- Pulls a robot's arm toward balance: a spring-loaded piston at one end, a bearing eye at the other.
- Pull: 31 to 60 kN, changing with every arm movement over a stroke of 127 mm.
- Datum: the piston's front face. The eye's end face lies 460 mm ahead.
- Piston: 40 mm bore, 36 mm long, held from behind by an M36 × 3 self-locking nut 36 mm high.
- Eye: tapped M36 × 3, 50 mm deep. An 8 mm spring pin crosses it 35 mm from its end face.
- Between them the rod slides in two 50 mm PTFE-lined bushes and a wiper. At the inner end of the stroke 48 mm of rod stays outside the wiper.
- Neither joint may work loose. Dust and coolant mist outside.
- 400 a year.

The threads carry a pull that never stops changing, so both joints must be clamped harder than they are pulled. At 900 N·m an M36 thread gives about 900 / (0.2 × 0.036) = 125 kN, twice the 60 kN load.

That torque needs a grip. Two flats, 46 mm across and 24 mm long, start 7 mm from the eye's shoulder. They end 31 mm from it, so they never reach the wiper.

I turn the rod from 42CrMo4, then grind and hard-chrome the 50 mm running length against dust and wear. The piston seats on a 40 mm shank against the 50 mm shoulder, and a 38 mm thread tail takes the nut.

The weakest sections are the round thread reliefs, 31.5 mm across: 60,000 N / 779 mm² = 77 MPa from the pull. They have no sharp corner.

The cross hole for the pin is drilled through eye and rod together once the joint is tight, so it always lines up.

The part in CadQuery (millimetres):

```python
"""Piston rod, along z toward the eye. z = 0 is the free end of the nut's thread; the piston's front face lies at z = 74, the eye's end face at z = 534."""

import math
import cadquery as cq

LEAD_IN = 0.8
SLIP = 0.06
PITCH = 3

ROD_D = 50
ROD_LENGTH = 460
PISTON_HUB = 36
ROD_THREAD, ROD_TAIL, ROD_STUB, ROD_FLATS, PISTON_BORE = 36, 38, 45, 46, 40  # both ends are tightened to 900 N m against the flats
ROD_PIN_D, ROD_PIN_AT = 8, 35  # locks the eye; its hole is drilled through both once they are tight

thread_r = ROD_THREAD / 2
seat_r = (PISTON_BORE - SLIP) / 2
rod_r = (ROD_D - SLIP) / 2

seat_z = ROD_TAIL + 6
front_z = seat_z + PISTON_HUB - 6
eye_z = front_z + ROD_LENGTH
length = eye_z + ROD_STUB

# each thread has a round relief at its shoulder
root_r = thread_r - 0.75 * PITCH
relief_half = math.sqrt(PITCH**2 - (root_r + PITCH - thread_r) ** 2)
tail_relief = seat_z - PITCH
stub_relief = eye_z + PITCH

piece = (
    cq.Workplane("XZ")
    .moveTo(0, 0)
    .lineTo(thread_r - LEAD_IN, 0)
    .lineTo(thread_r, LEAD_IN)
    .lineTo(thread_r, tail_relief - relief_half)
    .threePointArc((root_r, tail_relief), (thread_r, tail_relief + relief_half))
    .lineTo(thread_r, seat_z)
    .lineTo(seat_r - LEAD_IN, seat_z)
    .lineTo(seat_r, seat_z + LEAD_IN)
    .lineTo(seat_r, front_z)
    .lineTo(rod_r - LEAD_IN, front_z)
    .lineTo(rod_r, front_z + LEAD_IN)
    .lineTo(rod_r, eye_z - LEAD_IN)
    .lineTo(rod_r - LEAD_IN, eye_z)
    .lineTo(thread_r, eye_z)
    .lineTo(thread_r, stub_relief - relief_half)
    .threePointArc((root_r, stub_relief), (thread_r, stub_relief + relief_half))
    .lineTo(thread_r, length - LEAD_IN)
    .lineTo(thread_r - LEAD_IN, length)
    .lineTo(0, length)
    .close()
    .revolve(360, (0, 0), (0, 1))
)

# flats for the spanner
flat_w, flat_h, flat_depth = 60, 24, 2.5
flat_y = (ROD_FLATS + flat_depth) / 2
flats = (
    cq.Workplane("XY", origin=(0, 0, eye_z - 19 - flat_h / 2))
    .pushPoints([(0, flat_y), (0, -flat_y)])
    .rect(flat_w, flat_depth)
    .extrude(flat_h)
)

pin_hole = (
    cq.Workplane("YZ", origin=(0, 0, eye_z + ROD_PIN_AT))
    .circle(ROD_PIN_D / 2)
    .extrude(ROD_THREAD, both=True)
)

result = piece.cut(flats).cut(pin_hole)
```
